At the top of each exoskeleton crutch, something must hold the wearer's forearm to the tube. That is this part.

The tube is 22.2 mm outside. Measure along it from the crutch's bend: it ends at 233 mm and has a cross hole for a 4 mm rivet at 212 mm, running fore and aft. The forearm, in its sleeve, is up to 80 mm across. It lies in front of the tube, with its centre about 55 mm from the tube's axis, and should be held at around 250 mm.

The arm steadies the crutch against the hand's load: 77 N m over roughly 280 mm, so about 280 N fore and aft. The wearer has weak balance and puts the arm in and out without help. When not in use, the crutch hangs from a hook up to 7 mm thick. Indoor use, against bare skin at times. Twenty a year.

A socket, a springy ring and a hanging eye in one piece would need a costly mould, so at twenty a year I print it from nylon powder. PA12 is tough and flexes without cracking.

The ring is 84 mm inside, with 4 mm walls, 42 mm high at the back and centred 55.5 mm from the tube. A 36 mm gap in front lets the two wings spring apart round the arm. The lower rim rises in one slope from the back to the gap, so the wings narrow toward their tips and are softer there. Both rims, the wing tips and the front of the lug are rounded to 1 mm. Square rims would dig into bare skin, and square tips would scrape it as the arm goes in and out. The upper rim keeps the wall's full 4 mm, so 2 mm stays flat between its two rounds; bevelled to 2 mm, it would have hardly any flat left to bear on.

The socket is 29 mm across, with a 22.4 mm bore that takes the last 37 mm of tube. Its wall is 3.3 mm. The arm's push passes through the ring's back into the socket and so to the tube, and a rivet through the 4.2 mm hole keeps the cuff from turning or pulling off.

A 20 mm wide spine ties socket and ring together and rises above the rim to a lug. Its 8 mm hole takes the hook. Two 5 mm holes also pass through the ring's back.

The part in build123d (millimetres):

```python
"""Forearm cuff."""

from build123d import *

RIVET_HOLE = 4.2
INNER_TUBE = (22.225, 1.2)
CUFF_TUBE = (58, 233)
CUFF_D, CUFF_X, CUFF_Z, CUFF_H, CUFF_ROUND, CUFF_SOCKET, CUFF_SOCKET_D, CUFF_RIVET_Z = 92, 55.5, 228, 44, 1, 196, 29, 212
LOW = (Align.CENTER, Align.CENTER, Align.MIN)


def level(z):
    return Plane.XY.offset(z)


def holes(points, d, z0, z1, plane=Plane.XY):
    """Round holes in the open part, between two heights over a plane."""
    with Locations(plane.offset(z0)), Locations(*points):
        Cylinder(d / 2, z1 - z0, align=LOW, mode=Mode.SUBTRACT)


def half_section(points):
    """The section of a round piece, from (diameter, z) corners."""
    with BuildSketch(Plane.XZ) as section:
        Polygon(*[(d / 2, z) for d, z in points], align=None)
    return section.sketch


top = CUFF_Z + CUFF_H
with BuildPart() as cuff:
    with BuildSketch(level(CUFF_Z)), Locations((CUFF_X, 0)):
        Circle(CUFF_D / 2)
        Circle(CUFF_D / 2 - 4, mode=Mode.SUBTRACT)
        Rectangle(CUFF_D, 36, align=(Align.MIN, Align.CENTER), mode=Mode.SUBTRACT)
    extrude(amount=CUFF_H)
    with BuildSketch(Plane.XZ):  # the wings narrow toward the opening, in one slope from the back
        Polygon((0, CUFF_Z), (CUFF_X + CUFF_D / 2, CUFF_Z), (CUFF_X + CUFF_D / 2, CUFF_Z + 18), align=None)
    extrude(amount=CUFF_D, both=True, mode=Mode.SUBTRACT)
    fillet(cuff.edges(), CUFF_ROUND)  # rims and wing tips bear on bare skin
    revolve(half_section([(0, CUFF_SOCKET), (CUFF_SOCKET_D, CUFF_SOCKET), (CUFF_SOCKET_D, CUFF_Z + 18), (21, CUFF_Z + 24), (0, CUFF_Z + 24)]), Axis.Z)
    with BuildPart() as spine:  # ends in the hanging lug, whose front is rounded toward the arm
        with BuildSketch(Plane.XZ):
            Polygon((-6, CUFF_Z + 8), (12, CUFF_Z + 8), (12, top + 16), (7, top + 16), (5, top - 6), (-6, CUFF_Z + 22), align=None)
        extrude(amount=10, both=True)
        fillet(spine.edges().filter_by(Axis.X).group_by(Axis.Z)[-1], 6)
        fillet(spine.edges().group_by(Axis.X)[-1], CUFF_ROUND)
    holes([(0, 0)], INNER_TUBE[0] + 0.2, CUFF_SOCKET, CUFF_TUBE[1])
    holes([(0, CUFF_RIVET_Z)], RIVET_HOLE, -CUFF_SOCKET_D, CUFF_SOCKET_D, Plane.YZ)
    holes([(0, CUFF_Z + CUFF_H + 8)], 8, 0, 12, Plane.YZ)
    holes([(y, CUFF_Z + 12) for y in (-22, 22)], 5, 0, CUFF_X / 2, Plane.YZ)

result = cuff.part
```
